Fixed axle for an intermediate gear in an oil-filled robot gear case.

- Housing: recess 28 mm H7, 3 mm deep, with an M8 thread in its centre. The housing may be aluminium.
- The gear runs on a 6204 bearing (20 × 47 × 14 mm), which must begin 6 mm above the housing face.
- A supporting washer 2 mm thick, 20 mm bore and 28 mm outside, lies on the bearing's inner ring. The ring must be clamped firmly, with no end play.
- An end washer DIN 440 for M8, 3 mm thick, 9 mm bore and 28 mm outside, lies on the supporting washer, under the screw's 13 mm head.
- Radial load at the middle of the bearing: 1,720 N at the peak, when both meshes push the same way.
- Three in each robot; 2,400 a year.

One M8 screw can do all the holding if it runs through the pin, so the pin is a stepped sleeve with a 9 mm bore. C45 bar is turned and drilled on the lathe.

The foot is 27.96 mm across: it slides into the recess and centres the gear. It rises 6 mm above the housing, and its shoulder carries the bearing's inner ring. The 20 mm journal ends 0.5 mm below the top of the supporting washer. The end washer bridges that gap, so the screw clamps both washers, ring and foot in one stack, and does not bottom on the pin as long as the end washer stays flat.

The load stands 7 mm above the shoulder. That is 12 N m on 753 mm³, or 16 MPa. At the housing face it is 22 N m. A preload of 20 kN at the foot's 14 mm radius resists 280, and presses an aluminium housing with only about 40 MPa.

The soft end washer does not stay flat at that preload. From the edge of the screw's head to the supporting washer's bore is 3.5 mm: 20 kN × 3.5 mm / 2π is 11.1 N m, on a plastic section of 9.5 × 3² / 4 = 21.4 mm³, or 520 MPa. That is about twice its yield, and it would dish onto the pin. Before assembly it must be replaced by one of the same size in steel hardened and tempered to at least 300 HV.

CAD program (CadQuery, mm):

```python
"""Idler pin."""

import cadquery as cq

CLEAR = {3: 3.4, 4: 4.5, 5: 5.5, 6: 6.6, 8: 9, 10: 11, 12: 13.5, 16: 17.5, 24: 30}

SPIGOT_PLAY = 0.04  # g6 in H7
IDLER_BEARING = (20, 47, 14)  # 6204
IDLER_PIN_FOOT, IDLER_PIN_SUNK, IDLER_PIN_RISE = 28, 3, 6
IDLER_SHIM = (20, 28, 2)  # DIN 988
IDLER_PIN_TOP = IDLER_PIN_RISE + IDLER_BEARING[2] + IDLER_SHIM[2] - 0.5
edge = 0.4

result = (
    cq.Workplane("XY", origin=(0, 0, -IDLER_PIN_SUNK))
    .circle((IDLER_PIN_FOOT - SPIGOT_PLAY) / 2)
    .extrude(IDLER_PIN_SUNK + IDLER_PIN_RISE)
    .faces(">Z")
    .workplane()
    .circle(IDLER_BEARING[0] / 2)
    .extrude(IDLER_PIN_TOP - IDLER_PIN_RISE)
    .faces(">Z")
    .workplane()
    .hole(CLEAR[8])
    .faces("<Z or >Z")
    .edges()
    .chamfer(edge)
)
```
